A presser plate that flattens piles of garments hangs on an upright that slides 450 mm up and down through the carriage. Design the upright.

Heights are from the underside of the presser's arm, which butts against the left face and is 30 high. A rack 15 wide lies on the left face, with M4 screws at 300, 425, 550, 675 and 800. A size 15 guide rail lies on the back face from 200 to 840, with M4 screws every 60 and a 20 mm buffer beyond each end. A cable chain ends on the right face at 635. Side plates grip front and back at 15 and 115 with M6.

The pile pushes up with 135 N, at worst 405 N, 340 mm to the left. Fully down, the arm's axis is 685 below the middle of the lower guide block. Up to 10 mm of sideways give is harmless. Keep it light; the roof allows 1,200. 60 a year.

All four faces carry something, and rail and rack need setting against each other. Slotted 30 × 30 profile in 6063-T6 gives every face a line of fixing points, so the mast needs a saw and no drilling.

It is 920 long. The upper buffer ends at 860, and the roof is well above.

The pile's push bends it: 135 N × 0.34 m = 46 N m. The section has about 37,000 mm⁴, or 2,470 mm³, so the stress is 19 MPa, and 56 MPa at the 405 N peak. Over 685 mm it gives 46,000 × 685² / (2 × 69,000 × 37,000) = 4.2 mm, within the 10 allowed. At the 405 N peak that becomes 13, over the limit, so the drive's designer is asked to set its torque limit to hold the push to 300 N, the presser's own weight included. That gives 4.2 × 300 / 135 = 9.4 mm, and still leaves over twice the usual 135 N. The steel rail and rack will reduce it, but by how much has to be tested before the limit is raised. A heavier profile would add weight for the drive to lift.

The part in CadQuery (millimetres):

```python
"""Mast, drawn along z about its middle: the underside of the presser's arm is at z = -460. MAST_Z counts from the floor."""

import cadquery as cq

CORE = {8: 6.8}
CELL, CELL_R = 30, 2
SLOT = [(4.1, 0), (4.1, 2.2), (8.25, 2.2), (8.25, 5), (4.25, 9)]  # half width and depth
MAST_Z = (1550, 2470)


def long(span):
    return span[1] - span[0]


def profile(length):
    """A length of slotted profile along z about its middle; the core takes M8."""
    body = (
        cq.Workplane("XY")
        .box(CELL, CELL, length)
        .edges("|Z")
        .fillet(CELL_R)
        .faces(">Z")
        .workplane(origin=(0, 0, 0))
        .hole(CORE[8])
    )
    points = [*((-w, CELL / 2 - d) for w, d in SLOT), *((w, CELL / 2 - d) for w, d in SLOT[::-1])]
    slot = cq.Workplane("XY").polyline(points).close().extrude(length / 2, both=True)
    for angle in (0, 90, 180, 270):
        body = body.cut(slot.rotate((0, 0, 0), (0, 0, 1), angle))
    return body


result = profile(long(MAST_Z))
```
